Design the lower half of a box that stores 100 glass slides, 75 to 76.2 x 51 x 1 to 1.2 mm, on their long edges in two rows of 50. Slides must not lean into the next place.

Datum: centre of the rim plane.
- Lid: rim 208 x 162 mm, corners R3. Its inner face, card included, is 9.2 mm up. Hinge axis 84 mm back and 3 mm up; the lid leaves 13.2 mm gaps centred 84.5 mm left and right for your knuckles. Pins are 2.0 mm, knurled, and must sit tight.
- Cork, 1 mm thick, under each row.
- Clasp plate, 34 x 12.2 x 0.6 mm: back face 82 mm forward, top edge 2 mm down. Two 2.5 mm rivets, 13.4 mm either side, 8.1 mm down. It pulls up with 45 N.
- Stacking: the lid below has corner ribs 1.5 mm high, 181 x 135 mm inside.

Glass weighs 12 N. Wiped with ethanol, -20 to 60 °C. 20,000 a year.

Nearly 200 ribs in one piece, 20,000 times a year, means an injection moulding. ABS is stiff, shrinks little and should stand the wiping.

- **Depth:** the floor is 44 mm below the rim. Over 1 mm of cork that leaves 52.2 mm for a 51 mm slide.
- **Grooves:** 4 mm pitch, 1.5 mm wide at the floor, 77.4 mm between bottoms. Ribs 13 mm high hold a 1 mm slide's lean to 2.5 mm at its top, inside the 3 mm gap.
- **Ribs:** 1.4 mm at the 2 mm wall, against sink, and 2.5 mm at the nose.
- **Knuckles:** 12.5 mm long, on gussets, bored 1.98 mm, so apart from its knurl the pin stretches the plastic by only 1%.
- **Clasp seat:** a ledge 1 mm deep takes the 45 N on the plate's top edge. Flutes inside sink the rivet tails clear of the glass.
- **Feet:** 1 mm high, with about 0.5 mm of play a side inside the ribs below.

The part in CadQuery (millimetres):

```python
"""Base. Z = 0 is the bench under its feet; the rim plane, the brief's datum, is at Z = 47. The front faces -Y."""

from math import radians, tan
import cadquery as cq

LENGTH, WIDTH, CORNER = 208, 162, 3  # at the rim
RIM = 47
WALL, EDGE_R, INNER_R = 2, 1.5, 0.5
BASE_DRAFT, DRAFT = 0.5, 1
FOOT_H, FOOT_W, FOOT_PLAY = 1, 2, 0.4  # feet nest inside the stacking ribs
SPOT_D, SPOT_POINT = 6, 118  # a dimple under the centre wall, where the sprue is drilled off
SPOT_H = SPOT_D / 2 / tan(radians(SPOT_POINT / 2))
FLOOR = FOOT_H + WALL
PLACES, PITCH, SLOT_W = 50, 4, 1.5  # narrow, so that a leaning slide leaves the next slot free
RIB_DEPTH, RIB_H, LEAD_IN = 5.5, 13, 0.5
RIB_ROOT = 1.4  # ribs are thin at the wall, against sink, and guide the slide with their noses
DIVIDER_T = 1.6  # at its top
LEAN = (RIM - FLOOR) * tan(radians(BASE_DRAFT))
BAY_IN, BAY_OUT = DIVIDER_T / 2 + LEAN, WIDTH / 2 - WALL - LEAN  # a bay's sides at the floor
BAY_Y = (BAY_IN + BAY_OUT) / 2
STACK_X, STACK_Y, STACK_R = 94.3, 71.3, 7  # outside of the stacking ribs
STACK_LEG = 20.3
STACK_W = 3.8
HINGE_X, HINGE_Y, KNUCKLE_R = 84.5, 84, 3
HINGE_Z = RIM + KNUCKLE_R
KNUCKLE_L = 12.5
GUSSET_T, GUSSET_H = 1.5, 3.5
PIN_TIGHT = 1.98
PAD_Y = -WIDTH / 2 - 2
SEAT_W, SEAT_H, SEAT_Y = 36.6, 14.7, -WIDTH / 2 - 1
LEDGE_H, LEDGE_R, RETURN_W, RETURN_H = 2, 0.3, 1, 5.5
HOUSING_T = 0.6
HOUSING_H = 12.2
WING_CORNER = 1.2
HOUSING_Z = RIM - LEDGE_H - HOUSING_H
RIVET_X, RIVET_Z = 13.4, HOUSING_Z + HOUSING_H / 2
RIVET_HOLE = 2.6
RIVET_GRIP = 2.5
FLUTE_W, FLUTE_L = 5.5, 12  # the tails lie sunk, clear of the glass, in flutes that run out at the rim
FLUTE_Y = SEAT_Y - HOUSING_T + RIVET_GRIP - (RIM - RIVET_Z) * tan(radians(BASE_DRAFT))  # their floor, at the rim


def rounded_rect(length, width, radius):
    """A rectangle with rounded corners."""
    return cq.Sketch().rect(length, width).vertices().fillet(radius)


def corner_feet(inset, width):
    """Four L-shaped feet, their outside set in from that of the stacking ribs."""
    x, y, r = STACK_X - inset, STACK_Y - inset, STACK_R - inset
    end_x, end_y = STACK_X - STACK_LEG, STACK_Y - STACK_LEG
    return (
        cq.Workplane("XY", origin=(0, 0, FOOT_H))
        .moveTo(end_x, y)
        .lineTo(x - r, y)
        .tangentArcPoint((x, y - r), relative=False)
        .lineTo(x, end_y)
        .lineTo(x - width, end_y)
        .lineTo(x - width, y - r)
        .tangentArcPoint((x - r, y - width), relative=False)
        .lineTo(end_x, y - width)
        .close()
        .extrude(-FOOT_H, taper=5 * DRAFT)
        .mirror("YZ", union=True)
        .mirror("XZ", union=True)
    )


def bay():
    """The room of one row of slides, with a comb of ribs along each side."""
    span, nose = BAY_OUT - BAY_IN, (PITCH - SLOT_W) / 2
    flank = [(nose, -RIB_DEPTH), (RIB_ROOT / 2, 0), (nose, RIB_DEPTH)]
    rib = (
        cq.Workplane("XY")
        .polyline(flank + [(-x, -y) for x, y in flank])
        .close()
        .extrude(RIB_H, taper=BASE_DRAFT)
        .faces(">Z")
        .edges()
        .chamfer(LEAD_IN)
    )
    stub = (
        cq.Workplane("XY")
        .rect(LENGTH - PLACES * PITCH + 2 * nose, RIB_ROOT)
        .extrude(RIB_H, taper=BASE_DRAFT)
        .faces(">Z")
        .edges()
        .chamfer(LEAD_IN)
    )
    room = (
        cq.Workplane("XY")
        .placeSketch(rounded_rect(LENGTH - 2 * (WALL + LEAN), span, INNER_R + 0.1))
        .extrude(RIM - FLOOR, taper=-BASE_DRAFT)
        .faces("<Z")
        .edges()
        .fillet(INNER_R)
    )
    ribs = (
        cq.Workplane("XY")
        .rarray(PITCH, span, PLACES - 1, 2)
        .eachpoint(lambda loc: rib.val().moved(loc))
    )
    # stubs on the end walls are the outer flanks of the first and last slots
    stubs = (
        cq.Workplane("XY")
        .rarray(LENGTH, span - 2 * RIB_DEPTH + RIB_ROOT, 2, 2)
        .eachpoint(lambda loc: stub.val().moved(loc))
    )
    return room.cut(ribs).cut(stubs)


def knuckle(length):
    """A hinge block that stands on the rim plane, from the rear wall's inside to behind the pin."""
    inside, rear = WIDTH / 2 - WALL, HINGE_Y + KNUCKLE_R
    return (
        cq.Workplane("XY")
        .center(0, (inside + rear) / 2)
        .rect(length, rear - inside)
        .extrude(2 * KNUCKLE_R, taper=DRAFT)
        .faces(">Z")
        .edges(">Y")
        .fillet(KNUCKLE_R - 0.1)
    )


def clasp_seat():
    """The pad on the base's front wall, with its ledge."""
    wall_y = -(WIDTH - WALL) / 2
    pad = (
        cq.Workplane("XZ", origin=(0, wall_y, 0))
        .center(0, RIM - SEAT_H / 2)
        .rect(SEAT_W, SEAT_H)
        .extrude(wall_y - SEAT_Y)
        .edges("|Y and <Z")
        .fillet(WING_CORNER)
    )
    outer, inner = SEAT_W / 2, SEAT_W / 2 - RETURN_W
    ledge = (
        cq.Workplane("XZ", origin=(0, SEAT_Y, 0))
        .polyline(
            [
                (-outer, RIM),
                (-outer, RIM - RETURN_H),
                (-inner, RIM - RETURN_H),
                (-inner, RIM - LEDGE_H),
                (inner, RIM - LEDGE_H),
                (inner, RIM - RETURN_H),
                (outer, RIM - RETURN_H),
                (outer, RIM),
            ]
        )
        .close()
        .extrude(SEAT_Y - PAD_Y)
        .faces("<Y")
        .edges("<X or >X")
        .fillet(LEDGE_R)
    )
    return pad.union(ledge)


def flutes():
    """The room for the rivets' rolled tails, inside the front wall; a ramp ends it below."""
    y = FLUTE_Y + WALL / 2
    return (
        cq.Workplane("XY", origin=(0, 0, RIM))
        .pushPoints([(-RIVET_X, y), (RIVET_X, y)])
        .rect(FLUTE_W, WALL)
        .extrude(-FLUTE_L, taper=BASE_DRAFT)
        .faces("<Z")
        .edges("<Y")
        .chamfer(0.75 * WALL)
    )


base = (
    cq.Workplane("XY", origin=(0, 0, RIM))
    .placeSketch(rounded_rect(LENGTH, WIDTH, CORNER))
    .extrude(FOOT_H - RIM, taper=BASE_DRAFT)
    .faces("<Z")
    .edges()
    .fillet(EDGE_R)
)
base = base.union(corner_feet(STACK_W + FOOT_PLAY, FOOT_W))
base = base.cut(cq.Solid.makeCone(SPOT_D / 2, 0, SPOT_H, cq.Vector(0, 0, FOOT_H)))

# hinge knuckles, each on two gussets
root, spread = (WIDTH - WALL) / 2, KNUCKLE_L / 2 - GUSSET_T
for x in (-HINGE_X, HINGE_X):
    base = base.union(knuckle(KNUCKLE_L).translate((x, 0, RIM)))
    for dx in (-spread, spread):
        gusset = (
            cq.Workplane("YZ", origin=(x + dx, 0, 0))
            .polyline([(root, RIM), (root, RIM - GUSSET_H), (HINGE_Y + KNUCKLE_R / 2, RIM)])
            .close()
            .extrude(GUSSET_T / 2, both=True)
        )
        base = base.union(gusset)
pin = (
    cq.Workplane("YZ")
    .center(HINGE_Y, HINGE_Z)
    .circle(PIN_TIGHT / 2)
    .extrude(LENGTH / 2, both=True)
)
base = base.cut(pin)

base = base.union(clasp_seat())
rivets = (
    cq.Workplane("XZ", origin=(0, SEAT_Y, 0))
    .pushPoints([(-RIVET_X, RIVET_Z), (RIVET_X, RIVET_Z)])
    .circle(RIVET_HOLE / 2)
    .extrude(-RIVET_GRIP)
)
base = base.cut(rivets).cut(flutes())

room = bay()
for y in (-BAY_Y, BAY_Y):
    base = base.cut(room.translate((0, y, FLOOR)))

result = base
```
